A rover of 1 kg needs a rim for a model-car tyre, four to a rover and 80 a year. Take the tyre's mid-plane as zero, outboard positive.

The tyre is 100 across and 38 wide. Its beads are 2.5 wide, sit on a 75 mm diameter with their outer sides at ±17, and will be glued. The drive is a 12 mm hexagon from 5.5 to 12.5, with an M4 thread in its end. A 19 mm washer and an M4 x 10 screw go on from outside.

Fixed parts of the drive fill the middle: radius 31 from the inboard side up to -6.5, then radius 8.5 up to +5. Nothing may stand out past the tyre.

Loads are 5 N up, 5 N sideways at the tread, and 0.25 N m.

The drive sits inside the wheel, so the rim is a thin barrel with all its spokes on the outboard side. The barrel is 72 mm inside, which leaves 5 mm round the fixed parts. The five spokes start at least 8 mm outboard of the mid-plane, past the end of the fixed parts at 5.

It is printed in PA12 powder, since 80 a year do not pay for a mould, with the axle upright to keep the bores round.

Each bead lies in a 2.7 mm groove between a 78 mm lip and a low rib, which place it while the glue sets. The hexagon socket is 12.4 across and 6 deep, so the 7 mm hexagon seats on the web while the boss, which starts at 6.5, stays 1.5 clear of the fixed parts that end at 5. At 0.25 N m each face takes about 250 / (6 x 3.4) = 12 N near its corner. The web is 2.8 thick; with a 1.2 washer the screw still enters 6 mm. The washer's seat is sunk within the tyre's width.

CAD program (CadQuery, mm):

```python
"""Rim."""

import math

import cadquery as cq

TYRE_W = 38
WHEEL_X = 57  # half the track
CLEAR = {1.6: 1.8, 2: 2.4, 3: 3.4, 4: 4.5}  # clearance holes
HUB_X = 52.5
HUB_L = 17
HEX_AF = 12
HEX_PLAY = 0.4
LIP_R, LIP_T, MOUTH_R = 39, 2, 37.4
SEAT_R, BARREL_R = 37.5, 36
BEAD_W, RIB_W, RIB_H = 2.5, 1.4, 1.2
BOSS_D = 21
SOCKET_DEPTH, WEB_T = 6, 2.8
WEB_Z = HUB_X + HUB_L - WHEEL_X
SPOKES = 5
SPOKE_ROWS = [(7, 1.8, 16, 15.2, 8), (12, 1.8, 10.4, 16.2, 9), (17, 1.7, 7.8, 17, 10), (22, 1.5, 6.8, 17.6, 10.8),
              (27, 1.1, 6.6, 18, 11.5), (32, 0.6, 7.4, 18.3, 11.6), (36.8, 0, 12, 18.4, 10)]
WASHER_D = 19


def hexagon(across_flats, rotation=0):
    radius = across_flats / 2 / math.cos(math.pi / 6)
    angles = [math.radians(rotation + 60 * i) for i in range(6)]
    return [(radius * math.cos(a), radius * math.sin(a)) for a in angles]


def spoke_section(radius, sweep, width, crest, back):
    """Flat behind, with a rounded crest."""
    shoulder = crest - width / 4
    return (
        cq.Workplane("YZ", origin=(radius, 0, 0))
        .moveTo(sweep - width / 2, shoulder)
        .lineTo(sweep - width / 2, back)
        .lineTo(sweep + width / 2, back)
        .lineTo(sweep + width / 2, shoulder)
        .threePointArc((sweep, crest), (sweep - width / 2, shoulder))
        .close()
        .val()
    )


edge, bead = TYRE_W / 2, TYRE_W / 2 - LIP_T
rib = bead - BEAD_W - 0.2
half = [(BARREL_R, bead), (MOUTH_R, edge), (LIP_R, edge), (LIP_R, bead), (SEAT_R, bead),
        (SEAT_R, rib), (SEAT_R + RIB_H, rib), (SEAT_R + RIB_H, rib - RIB_W), (SEAT_R, rib - RIB_W)]
spoke = cq.Workplane(obj=cq.Solid.makeLoft([spoke_section(*row) for row in SPOKE_ROWS]))

outline = [(r, -u) for r, u in half] + half[::-1]
barrel = cq.Sketch().polygon(outline + outline[:1]).vertices("<Y or >Y").fillet(0.5)
rim = cq.Workplane("XZ").placeSketch(barrel).revolve(360, (0, 0, 0), (0, 1, 0))
boss = (
    cq.Workplane("XY", origin=(0, 0, WEB_Z - SOCKET_DEPTH))
    .circle(BOSS_D / 2)
    .extrude(SOCKET_DEPTH + WEB_T)
)
rim = rim.union(boss)
for i in range(SPOKES):
    rim = rim.union(spoke.rotate((0, 0, 0), (0, 0, 1), i * 360 / SPOKES))

# seat of the washer
seat = cq.Workplane("XY", origin=(0, 0, WEB_Z + WEB_T)).circle(WASHER_D / 2 + 0.4).extrude(edge)
socket = (
    cq.Workplane("XY", origin=(0, 0, WEB_Z))
    .polyline(hexagon(HEX_AF + HEX_PLAY))
    .close()
    .extrude(-SOCKET_DEPTH)
)
rim = rim.cut(seat).cut(socket)
rim = (
    rim.edges()
    .filter(lambda e: e.geomType() == "LINE" and abs(e.Center().z - (WEB_Z - SOCKET_DEPTH)) < 0.01)
    .chamfer(0.5)
)
rim = rim.cut(cq.Workplane("XY").circle(CLEAR[4] / 2).extrude(edge))

result = rim
```
